Every tool that the robot carries hangs on this part, which turns with the last axis. Zero is the tool face.

Toward the tool it must follow ISO 9409-1-125: rim 160 h8, recess 80 H7, and twelve places on a 125 mm circle, eleven for M10 screws and one for a 10 mm pin.

Toward the robot it sits on a reducer's output: a face 135 mm across with a pilot 50 mm in diameter and 3 mm high, and twelve M10 threads, 17.5 mm deep, on a 102 mm circle. That face may lie at most 20 mm behind the tool face. A hose collar 15 mm wide clamps round the rim.

Load: 210 kg, and 3,000 N m of tilt in an emergency stop. Tools are changed often. 1,000 a year.

Two screw circles, 102 and 125 mm, have to share one disc. I turn the reducer's pattern by 15° against the tool's, so that each counterbore lies between two tool threads, with 4.7 mm of steel between them. The counterbores also stay 2 mm outside the 80 mm recess.

The disc is 18 mm thick. That gives the tool threads 18 mm of length, takes the 15 mm collar on the rim, and leaves 7 mm under the reducer's screw heads, which lie 1 mm below the tool face. In an emergency stop the worst of those screws sees 4 × 3,000 / (12 × 0.102) = 9.8 kN, little for an M10 of high grade.

C45 keeps its threads through many tool changes. The part is round, so it is turned and bored, then drilled, tapped and reamed. It stays bare, so that nothing builds up on the fits, and a film of oil keeps rust off.

The model, in OpenSCAD:

```openscad
// Tool flange.

$fn = 192;

SLIP = 0.05;
LEAD_IN = 0.5;
CLEARANCE = 11;
COUNTERBORE = 18;
COUNTERBORE_DEPTH = 11;
CARRIER_CIRCLE = 102;
PILOT_D = 50;
FLANGE_D = 160;
FLANGE_THICKNESS = 18;
FLANGE_CIRCLE = 125;
RECESS_D = 80;
RECESS_DEPTH = 7;
THREAD_D = 10;
PIN_D = 10;
COUNT = 12;
eps = 0.01;

module ring(d, count, start = 0, first = 0) {
    for (k = [first : count - 1])
        rotate([0, 0, start + 360 * k / count])
            translate([d / 2, 0, 0])
                children();
}

module through_hole(d) {
    translate([0, 0, -eps])
        cylinder(h = FLANGE_THICKNESS + 2 * eps, d = d);
}

module clear() {
    through_hole(CLEARANCE);
    translate([0, 0, -eps])
        cylinder(h = COUNTERBORE_DEPTH + eps, d = COUNTERBORE);
}

// An H7 bore with a lead-in.
module seat(d, depth) {
    translate([0, 0, -eps]) {
        cylinder(h = depth + eps, d = d);
        cylinder(h = LEAD_IN + eps, r1 = d / 2 + LEAD_IN + eps, r2 = d / 2);
    }
}

// A turned disc, both ends chamfered.
module disc(d, h) {
    r = d / 2;
    rotate_extrude()
        polygon([
            [0, 0], [r - LEAD_IN, 0], [r, LEAD_IN],
            [r, h - LEAD_IN], [r - LEAD_IN, h], [0, h]
        ]);
}

module tool_flange() {
    difference() {
        disc(FLANGE_D - SLIP, FLANGE_THICKNESS);

        seat(RECESS_D, RECESS_DEPTH);

        translate([0, 0, FLANGE_THICKNESS])
            mirror([0, 0, 1])
                seat(PILOT_D, FLANGE_THICKNESS - RECESS_DEPTH + eps);

        ring(CARRIER_CIRCLE, COUNT, 180 / COUNT)
            clear();

        ring(FLANGE_CIRCLE, COUNT, first = 1)
            through_hole(THREAD_D);

        translate([FLANGE_CIRCLE / 2, 0, 0])
            seat(PIN_D, FLANGE_THICKNESS + eps);
    }
}

tool_flange();
```
